No welding current may pass from a torch's collision sensor into the robot that carries it. Between the two goes one part. Both the robot's mounting plate and the sensor have a centring recess 32 mm wide and 2.5 deep; the sensor's face is 62 mm across. Four M4 screws, in insulating bushes of nominal 6 mm, 5.9 mm outside, pass through on a 54 mm circle from 22.5°, and a 4 mm ceramic pin at 27 mm radius, at 180°, clocks the sensor. A fixed 25 mm sleeve runs through the middle while the part turns round it. The joint carries 180 N about 70 mm ahead, is hot and gets spatter. Expect to make 300 a year.

The part is squeezed by screws and heated by the torch, so a soft plastic would creep and loosen the joint. Phenolic laminate insulates and stays hard. I turn it from rod and drill it.

It is a disc 4 mm thick and 64 mm across. That covers the sensor's face with 1 mm to spare all round and leaves 2 mm of material outside the screw holes. A short spigot on each side, 2 mm long and 0.04 mm under 32, centres plate and sensor on each other without metal touching metal. Each stops 0.5 mm off its recess's floor, so the flat faces carry the clamping.

The screw holes are 6 mm, for the bushes rather than the bare screws. The hole for the ceramic pin is 4.2 mm, as the pin has to locate the sensor and not this disc. The 25.3 mm bore leaves the fixed sleeve 0.3 mm of play and steadies its end.

The model, in FreeCAD:

```python
"""Insulator. z runs along its axis from the robot to the torch: the mounting plate's face is at z = 115, the sensor's at z = 119. Angles count from +x."""

import math
import FreeCAD as App
import Part
from FreeCAD import Vector

Z = Vector(0, 0, 1)


def polar(radius, angle, centre=(0, 0)):
    return centre[0] + radius * math.cos(math.radians(angle)), centre[1] + radius * math.sin(math.radians(angle))


def ring(pcd, count, first=0):
    return [polar(pcd / 2, first + 360 * k / count) for k in range(count)]


LEAD_IN = 0.5
PLAY = 0.04
SLEEVE_PLAY = 0.3
J6_SLEEVE = (22, 25, 28, 30)
ADAPTER_X = 115
INSULATOR_D = 64
SENSOR_X = (119, 146, 151)
SENSOR_BUSH, SENSOR_PILOT = (4.2, 6, 35, 9, 2), (32, 2.5)  # the bushes that insulate its screws: bore, outside, length, flange and its thickness
SENSOR_SCREWS = ring(54, 4, 22.5)
KEY_PIN = (4, 16)  # of ceramic: the sensor fits one way only, and stays insulated
INSULATOR_KEY = [(-27, 0)]


def turned(profile):
    """Revolves a profile of (radius, station) corners about z."""
    points = [Vector(r, 0, z) for r, z in profile]
    face = Part.Face(Part.makePolygon(points + points[:1]))
    return face.revolve(Vector(0, 0, 0), Z, 360)


def drilled(shape, spots, d):
    """Cuts the holes through the insulator's flange."""
    depth = SENSOR_X[0] - ADAPTER_X
    return shape.cut([Part.makeCylinder(d / 2, depth + 2, Vector(x, y, ADAPTER_X - 1)) for x, y in spots])


def stepped(steps, inside=False):
    """A profile through steps (diameter, from, to), with a lead-in on every corner that stands out."""
    points, way = [], -1 if inside else 1
    for k, (d, start, end) in enumerate(steps):
        before, after = (steps[n][0] if 0 <= n < len(steps) else -way * 1e3 for n in (k - 1, k + 1))
        r, size = d / 2, min(LEAD_IN, (end - start) / 3)
        first, last = (way * (d - other) > 3 * size for other in (before, after))
        points += [(r - way * size, start), (r, start + size)] if first else [(r, start)]
        points += [(r, end - size), (r - way * size, end)] if last else [(r, end)]
    return points


def spindle(outside, bore):
    """Revolves a turned piece from its steps."""
    return turned(stepped(outside) + stepped(bore, True)[::-1])


SLEEVE_WAY_D = J6_SLEEVE[1] + SLEEVE_PLAY
INSULATOR_STEPS = ([(SENSOR_PILOT[0] - PLAY, ADAPTER_X - 2, ADAPTER_X), (INSULATOR_D, ADAPTER_X, SENSOR_X[0]),
                    (SENSOR_PILOT[0] - PLAY, SENSOR_X[0], SENSOR_X[0] + 2)], [(SLEEVE_WAY_D, ADAPTER_X - 2, SENSOR_X[0] + 2)])

insulator = spindle(*INSULATOR_STEPS)
insulator = drilled(insulator, SENSOR_SCREWS, SENSOR_BUSH[1])
insulator = drilled(insulator, INSULATOR_KEY, KEY_PIN[0] + 0.2)

result = insulator
Part.show(result)
```
